Two flat cheeks protect the camera and electronics of a racing quadcopter. Design one that serves both sides. Datum: deck surface at the craft's centre, x forward, z up.

- It stands on the deck, which runs from x -59 to 54. The pair is 28 mm apart inside.
- M3 screws join it to cross rods at (-51, 5), (45.5, 5), (-45.3, 19.7) and (32.3, 34.4).
- The camera pivots on an M2 screw at (36, 17.5) and is clamped by it. Larger cameras have a second M2 screw 7.5 mm from the pivot, which must swing with the tilt.
- The lens reaches 22 mm from the pivot and should stay behind the plate's nose when level.
- A stack of boards, 36.5 mm square and centred on x = 0, is wider than the pair. With its screw heads it is 22.8 mm high and must pass through beneath the plate.
- The motors' wires pass beneath the plate too, at x 20 to 26 and -20 to -26: up to 8 mm above the deck as far as 24 and -24, and up to 5.5 mm beyond.
- Height limit: 47 mm above the deck.
- Crashes land on its upper edge. 800 a year.

The boards are wider than the gap between the cheeks, so each plate has to bridge them. It stands on the deck at the nose and tail and arches over the stack between, clearing it by under 2 mm.

The upper edge is an arc of 200 mm radius that peaks 40 mm above the deck and blends into nose and tail, so that it slides off what it hits. The nose reaches x 64, ahead of the level lens, which ends at 58.

A flat profile of 2 mm phenolic laminate needs only a router and no tooling, and the same piece fits left and right. Four 3.1 mm holes take the rod screws, and a 2.2 mm hole the camera's pivot. Round the pivot, a slot of 7.5 mm radius and 2.3 mm width sweeps 90° for a larger camera's second screw. A crescent opening lies above and in front of the camera mount. The tightest inside corners are 1.1 mm, which a 2 mm cutter can follow.

CAD program (FreeCAD, mm):

```python
"""Side plate, drawn lying flat: x as on the craft, y the height above the deck, z the thickness."""

import math
import FreeCAD as App
import Part
from FreeCAD import Vector

PLATE_T = 2
M3_FIT_D = 3.1
M2_CLEAR_D = 2.2
CROSSES = [(-51, 5), (45.5, 5), (-45.3, 19.7), (32.3, 34.4)]
BACK_CENTRE, BACK_R = (28, -160), 200  # the arc of the plate's upper edge, its back
SIDE_PLATE = [(-56.3, 0, 3), (-45.3, 0, 0.5), (-45.3, 6.2, 1.1), (-30.3, 6.2, 2), (-36.5, 13.3, 5), (-43.6, 13.5, 1.1), (-36, 21.5, 20), (-10, 30, 80),
              (17.5, 29, 12), (25.5, 6, 14), (33.5, 0, 8), (49, 0, 3), (52, 4.8, 4), (59.5, 11.5, 30), (65.5, 19.5, 3.5), (60, 25.5, 6), (48.5, 45, 0), (-56.3, 45, 0)]
BROW_R, RUMP_R = 15, 16  # blends of the back into nose and tail
CRESCENT = [(27.8, 22.6, 1.1), (41, 26.8, 5.5), (46.8, 21, 7), (45.3, 12.2, 1.1), (54, 19.5, 6), (49.5, 31.6, 8), (37.5, 31.6, 12)]
ARC_SLOT_R, ARC_SLOT_W, ARC_SLOT_SPAN = 7.5, 2.3, (-95, -5)  # for the second screw of a full-size camera
CAMERA_PIVOT = (36, 17.5)


def outline(corners):
    """A closed outline through corners (x, y, radius), listed anticlockwise."""
    points = [Vector(x, y, 0) for x, y, radius in corners]
    bends = []  # start, middle and end of the arc at each corner
    for i, p in enumerate(points):
        radius = corners[i][2]
        if not radius:
            bends.append((p, p, p))
            continue
        back = (points[i - 1] - p).normalize()
        ahead = (points[(i + 1) % len(points)] - p).normalize()
        half = back.getAngle(ahead) / 2
        trim = radius / math.tan(half)
        middle = p + (back + ahead).normalize() * (radius / math.sin(half) - radius)
        bends.append((p + back * trim, middle, p + ahead * trim))
    edges = []
    for i, (start, middle, end) in enumerate(bends):
        edges.append(Part.LineSegment(bends[i - 1][2], start).toShape())
        if corners[i][2]:
            edges.append(Part.Arc(start, middle, end).toShape())
    return Part.Face(Part.Wire(edges))


def on_back(shape):
    """The upright edges of a plate that lie on the arc of the back, from tail to nose."""
    edges = [e for e in shape.Edges
             if abs(e.CenterOfMass.z - PLATE_T / 2) < 1e-4
             and abs(math.dist((e.CenterOfMass.x, e.CenterOfMass.y), BACK_CENTRE) - BACK_R) < 1e-4]
    return sorted(edges, key=lambda e: e.CenterOfMass.x)


def arched(corners):
    """A side plate whose top is the arc of the back, blended into nose and tail."""
    shape = outline(corners).extrude(Vector(0, 0, PLATE_T))
    shape = shape.common(Part.makeCylinder(BACK_R, PLATE_T, Vector(*BACK_CENTRE, 0)))
    shape = shape.makeFillet(BROW_R, [on_back(shape)[-1]])
    return shape.makeFillet(RUMP_R, [on_back(shape)[0]])


def arc_slot(centre, radius, width, span):
    """A round-ended slot along an arc, span being its start and end angles."""
    def polar(r, angle):
        a = math.radians(angle)
        return Vector(centre[0] + r * math.cos(a), centre[1] + r * math.sin(a), 0)

    first, last = span
    middle = (first + last) / 2
    inner, outer = radius - width / 2, radius + width / 2
    a, b = math.radians(first), math.radians(last)
    first_tip = polar(radius, first) + Vector(math.sin(a), -math.cos(a), 0) * (width / 2)
    last_tip = polar(radius, last) + Vector(-math.sin(b), math.cos(b), 0) * (width / 2)
    return Part.Face(Part.Wire([
        Part.Arc(polar(outer, first), polar(outer, middle), polar(outer, last)).toShape(),
        Part.Arc(polar(outer, last), last_tip, polar(inner, last)).toShape(),
        Part.Arc(polar(inner, last), polar(inner, middle), polar(inner, first)).toShape(),
        Part.Arc(polar(inner, first), first_tip, polar(outer, first)).toShape(),
    ]))


plate = arched(SIDE_PLATE)
plate = plate.cut(outline(CRESCENT).extrude(Vector(0, 0, PLATE_T)))
for x, y in CROSSES:
    plate = plate.cut(Part.makeCylinder(M3_FIT_D / 2, PLATE_T, Vector(x, y, 0)))
plate = plate.cut(Part.makeCylinder(M2_CLEAR_D / 2, PLATE_T, Vector(*CAMERA_PIVOT, 0)))
slot = arc_slot(CAMERA_PIVOT, ARC_SLOT_R, ARC_SLOT_W, ARC_SLOT_SPAN)
plate = plate.cut(slot.extrude(Vector(0, 0, PLATE_T)))

result = plate
Part.show(result)
```
